This is the filling of an aileron, bonded between two skins 0.3 thick with 0.03 of glue. Take the hinge line as x = 0, measured aft, and the flat underside as z = 0.

The aileron's outside is 6.03 high at x 0 and 0.8 at its trailing edge, x 23.5; the top is straight. It turns 20° each way about a film hinge at z 5.65. The film is 0.1 thick and lies under the top skin as far as x 3.5. The wing's rear face stands upright at x -0.5 and mustn't be touched. The lower skin starts at x 2.5. A separate horn block fills the inner 18 mm of the aileron's 299.5 mm length. Air load is under 1 kPa. 120 a year.

Turning down is the hard case. The hinge is at the top, so the lower front corner swings forward. With an upright front face at x 0.5, that corner would reach 0.5 × cos 20° - 5.65 × sin 20° = -1.5, a millimetre into the wing. I therefore lean the face back, from x 0.5 near the top to 2.5 at the underside. The corner then stops at x 0.4, 0.9 mm clear.

Rigid foam is enough for the air load, and the constant section can be cut by hot wire in lengths of 281.5 mm, the same for both sides.

The wedge ends at x 19, where it is still 1.1 thick. Carried on to the trailing edge it would run out to almost nothing and crumble; the skins are bonded to each other there. A rebate of 0.13 at the top front takes the hinge film.

The model, in CadQuery:

```python
"""Aileron core.

The hinge line lies at x = 449.5 here, and the aileron's flat underside at z = 33.5; y runs along the core, from its middle.
"""

import math
import cadquery as cq

LE_X = 361
WING_Z = 33.5
UPPER = ((2.2, 48), (8, 22), (32, 7), (112, 18), (105, 7.6))  # the aerofoil from its nose aft: radius and angle of each arc
LOWER = ((2.2, 60), (10, 20), (55, 10))
FLAT = 0.4
SKIN = 0.3
BOND = 0.03
CORE_IN = SKIN + BOND
HINGE_X = 449.5
HINGE_GAP = 1
LOWER_GAP = 3
AILERON_Y = (28.5, 328)
STRIP_T, STRIP_X = 0.1, (444, 453)
WEDGE_END = 468.5  # the skins meet behind the core
LAND = 22
LINK_Y = 37.5


def polar(r, angle):
    return r * math.cos(math.radians(angle)), r * math.sin(math.radians(angle))


def flats(arcs):
    """The straight stretch ahead of each arc."""
    return [LAND if arc == UPPER[-1] else FLAT for arc in arcs]


def run(arcs):
    """How far the arcs and their flats reach aft of the nose, and away from it in height."""
    x, z, heading = 0, 0, 90
    for (r, turn), flat in zip(arcs, flats(arcs)):
        dx, dz = polar(flat, heading)
        cos_0, sin_0 = polar(r, heading)
        heading -= turn
        cos_1, sin_1 = polar(r, heading)
        x += dx + sin_0 - sin_1
        z += dz + cos_1 - cos_0
    return x, z


BACK_SLOPE = sum(turn for _, turn in UPPER) - 90


def back_z(x, depth=0.0):
    """Height of the wing's straight rear upper face, or of a layer that deep under it."""
    run_x, rise = run(UPPER)
    start_z = WING_Z + run(LOWER)[1] + rise
    slope = math.radians(BACK_SLOPE)
    return start_z - (x - LE_X - run_x) * math.tan(slope) - depth / math.cos(slope)


CORE_END = HINGE_X - HINGE_GAP / 2
AILERON_L = AILERON_Y[1] - AILERON_Y[0]
HORN_W = 2 * (LINK_Y - AILERON_Y[0])
AILERON_CORE_X = (HINGE_X + HINGE_GAP / 2, WEDGE_END)


def aileron_section():
    """Its front face leans back, to let the aileron go down."""
    front, back = AILERON_CORE_X
    bottom = WING_Z + CORE_IN
    lean_x, lean_z = CORE_END + LOWER_GAP, back_z(HINGE_X, 1.2)
    toe_x = lean_x + (front - lean_x) * CORE_IN / (lean_z - WING_Z)
    # the rebate leaves room for the hinge strip
    rebate_x = STRIP_X[1] + 0.3
    rebate_depth = CORE_IN + STRIP_T + BOND
    return [
        (toe_x, bottom),
        (back, bottom),
        (back, back_z(back, CORE_IN)),
        (rebate_x, back_z(rebate_x, CORE_IN)),
        (rebate_x, back_z(rebate_x, rebate_depth)),
        (front, back_z(front, rebate_depth)),
        (front, lean_z),
    ]


length = AILERON_L - HORN_W

result = cq.Workplane("XZ").polyline(aileron_section()).close().extrude(length / 2, both=True)
```
